Research groups want a spot above their robot's laser scanner for a notice or a small accessory. A part is needed that offers an upright surface there, tilted so that it can be worked on from behind and above.
- Fixing: two M4 threads in the scanner's flat top, 90 mm apart. The datum lies midway between them and 36 mm behind.
- The screws must go in from straight above with the part complete.
- The surface starts at the datum line, rises at least 60 mm and takes three M5 screws on its centreline, 16, 38 and 54 mm up the slope.
- Accessory: up to 0.5 kg, with jolts of 2 g at door sills.
- The scanner's top is 155 mm wide; nothing may overhang its sides.
- 100 a year, indoors.

A foot and a face at an angle make a single bend, so this is one piece of 2 mm 5052, laser-cut and powder-coated in a pale colour that suits a notice.

The face is 70 mm long and leans 20 degrees forward over its foot, so it looks back and slightly up. That lean has a limit: the fixing screws lie under it. At 20 degrees the top edge reaches 26 mm forward, and the M4 heads begin at 32, so a key still comes straight down. The foot runs to 46 mm, 10 beyond the screws.

It is 136 mm wide, which keeps it inside the scanner's top and leaves room beside the three M5 holes. Strength isn't a question: 10 N at the highest hole is 0.54 N m, about 6 MPa at the bend. The four free corners are rounded to 6 mm, because hands pass here when leads are changed.

The model, in CadQuery:

```python
"""Pale plate."""

import math
import cadquery as cq

STRIP = 2
CLEAR = {2.5: 2.6, 3: 3.4, 4: 4.5, 5: 5.5, 6: 6.6}  # holes for rivets and screws
SHIELD_W, SHIELD_HIGH, SHIELD_LEAN = 136, 70, 20
BOTH = (-1, 1)
SHIELD_HOLES = [(s * 45, 36) for s in BOTH]
SHIELD_STUDS = [(0, y) for y in (16, 38, 54)]

lean = math.radians(SHIELD_LEAN)
sin, cos = math.sin(lean), math.cos(lean)
SHIELD_FACE = cq.Plane(origin=(0, 0, 0), xDir=(1, 0, 0), normal=(0, -cos, sin))

top = (SHIELD_HIGH * sin, SHIELD_HIGH * cos)
inner = (STRIP / math.tan((math.pi / 2 - lean) / 2), STRIP)
section = [
    top,
    (0, 0),
    (46, 0),
    (46, STRIP),
    inner,
    (top[0] + STRIP * cos, top[1] - STRIP * sin),
]

plate = (
    cq.Workplane("YZ", origin=(-SHIELD_W / 2, 0, 0))
    .polyline(section)
    .close()
    .extrude(SHIELD_W)
)
plate = plate.edges(cq.selectors.NearestToPointSelector((0, *inner))).fillet(STRIP)
plate = plate.edges(cq.selectors.NearestToPointSelector((0, 0, 0))).fillet(2 * STRIP)
plate = plate.faces(">Y or >Z").edges("not |X").fillet(6)

plate = (
    plate.copyWorkplane(cq.Workplane("XY", origin=(0, 0, STRIP)))
    .pushPoints(SHIELD_HOLES)
    .hole(CLEAR[4], STRIP)
)
plate = (
    plate.copyWorkplane(cq.Workplane(SHIELD_FACE))
    .pushPoints(SHIELD_STUDS)
    .hole(CLEAR[5], STRIP + 1)
)

result = plate
```
